- Job: clamp a copper cable lug onto the contact of a 24 kV, 630 A switchgear bushing, and hold the insulating plug behind it.
- Datum: the bushing's contact face; distances run rearward.
- Bushing: tapped M16 x 2, 29 mm deep in front of the datum.
- Lug: 0 to 14 mm, with a 17 mm hole to be kept central.
- Plain and conical spring washers, 13 mm bore: 14 to 20 mm when tightened. The plain one must bear on the lug.
- M12 nut: 20 to 30.8 mm, tightened to 40 N m.
- Plug: seats on the nut at 35 N m. Its M12 x 1.75 thread runs from 30.8 to 50.8 mm and needs 15 mm of stud.
- A fitter screws the part in first, by spanner; it must stop without bottoming.
- Sealed and dry, up to 90 °C. Most current bypasses the part.
- Quantity: 30,000 a year.

The M12 end sets the strength. At 40 N m the nut pulls 40/(0.2 × 0.012) = 16.7 kN, or 16,700/84.3 = 198 MPa in the thread before twist. Soft copper would yield, so I use aged chromium copper, which still conducts its share of the current. It is turned, milled and tinned.

The 72 mm stud enters the bushing by 26 mm, where its M16 thread's run-out seats and locks it, 3 mm short of the bottom.

The 16 mm shank centres the lug with 0.5 mm a side. It narrows to 12 mm inside the lug, since a full shank would hold the washer's 13 mm bore off the lug.

Two flats, 13 mm apart, take the spanner. They lie inside the lug's hole once it is fitted, so they add no length.

The 30 mm M12 thread starts 4 mm ahead of the nut and leaves 15.2 mm behind it for the plug, end chamfer included.

The part in OpenSCAD (millimetres):

```openscad
// Stud. M16 at z = 0, the end in the bushing. Its shank centres the lug and has flats for a spanner; M12 behind it.
// The bushing's contact face, the brief's datum, is at z = 26. CONTACT_X and STUD_END_X count from the cable's axis, 10 mm behind that face.

$fn = 96;

CONTACT_X = -10;
THREAD_D = 16;
PITCH = 2;
REAR_D = 12;
STUD_IN = 26;
STUD_END_X = 36;
STUD_L = STUD_IN - CONTACT_X + STUD_END_X;
FRONT_THREAD_L = STUD_IN + PITCH / 2;
STUD_STEP = STUD_IN + 10;
STUD_CHAMFER = 1.5;
STUD_FILLET = 1;
FLATS_AF = 13;
FLATS_Z = FRONT_THREAD_L + 1;

front = THREAD_D / 2;
rear = REAR_D / 2;
eps = 0.01;

module stud_body() {
    // The 45 degree shoulder runs into the rear shank through a fillet.
    fillet_u = rear + STUD_FILLET;
    fillet_v = STUD_STEP + front - rear + STUD_FILLET * tan(22.5);

    rotate_extrude()
        polygon(concat(
            [[0, 0], [front - STUD_CHAMFER, 0], [front, STUD_CHAMFER], [front, STUD_STEP]],
            [for (i = [0 : 12])
                let (a = 225 - i * 45 / 12)
                [fillet_u + STUD_FILLET * cos(a), fillet_v + STUD_FILLET * sin(a)]],
            [[rear, STUD_L - STUD_CHAMFER], [rear - STUD_CHAMFER, STUD_L], [0, STUD_L]]
        ));
}

module flats() {
    translate([0, 0, FLATS_Z])
        linear_extrude(STUD_L - FLATS_Z + eps)
            difference() {
                square(2 * THREAD_D, center = true);
                square([2 * THREAD_D + 2 * eps, FLATS_AF], center = true);
            }
}

difference() {
    stud_body();
    flats();
}
```
